At the top of each of a 3D printer's three belt drives, a toothed belt 6 mm wide and 1.38 mm thick turns back on this roller, teeth inward. The roller spins on two bearings of 3 x 10 x 4 mm, with a 0.5 mm shim between their inner rings, on an M3 axle. Two fixed bosses stand 12 mm apart along that axle, the belt runs midway between them, and loose spacers fill what the roller leaves. A moulded carriage passes the returning strand 9.2 mm to the side of the axle's centre, and must not touch it. The two strands together pull with about 65 N, at up to 7 turns a second. Yearly need: 6,000.

Two 4 mm bearings and the shim make 8.5 mm, so the roller is 8.5 mm wide. The drum is 12.22 mm across. That puts the belt's back 6.11 + 1.38 = 7.5 mm from the centre and leaves the passing carriage 1.7 mm. It also leaves a wall of 1.1 mm over the bearings, which is why I choose aluminium 6061-T6 and not a plastic.

Flanges 18 mm across and 0.8 mm thick leave a track of 6.9 mm for the 6 mm belt.

The bearings press into seats of 9.99 mm with 0.3 mm lead-ins. They stop against a central lip, 0.5 mm wide like the shim and open to 8.8 mm, so that it touches only the outer rings. The roller is turned from bar, with both seats and the belt's track cut in one chucking, so the belt runs true to the bearings.

CAD program (CadQuery, mm):

```python
"""Idler."""

import cadquery as cq

PULLEY_R = 6.11
IDLER_D = 18
IDLER_W = 8.5
IDLER_FLANGE = 0.8
B623 = (3, 10, 4, 5.2, 5.24)
SHIM3 = (3.1, 5, 0.5)
IDLER_SEAT = B623[1] - 0.01
IDLER_LIP, LEAD_IN = 8.8, 0.3


def section(points):
    """Half the section of a round piece, as (radius, z)."""
    return cq.Workplane("XZ").polyline(points).close()


def turned(points):
    return section(points).revolve(360, (0, 0, 0), (0, 1, 0))


def bearing_seats(seat, width, lip, lip_w):
    """The bore of a wheel for two bearings, from its upper face to its lower."""
    r = seat / 2
    half = [(r + LEAD_IN, width / 2), (r, width / 2 - LEAD_IN), (r, lip_w / 2), (lip / 2, lip_w / 2)]
    return half + [(x, -z) for x, z in reversed(half)]


half = [(IDLER_D / 2, -IDLER_W / 2), (IDLER_D / 2, IDLER_FLANGE - IDLER_W / 2), (PULLEY_R, IDLER_FLANGE - IDLER_W / 2)]

result = turned(bearing_seats(IDLER_SEAT, IDLER_W, IDLER_LIP, SHIM3[2]) + half + [(r, -z) for r, z in reversed(half)])
```
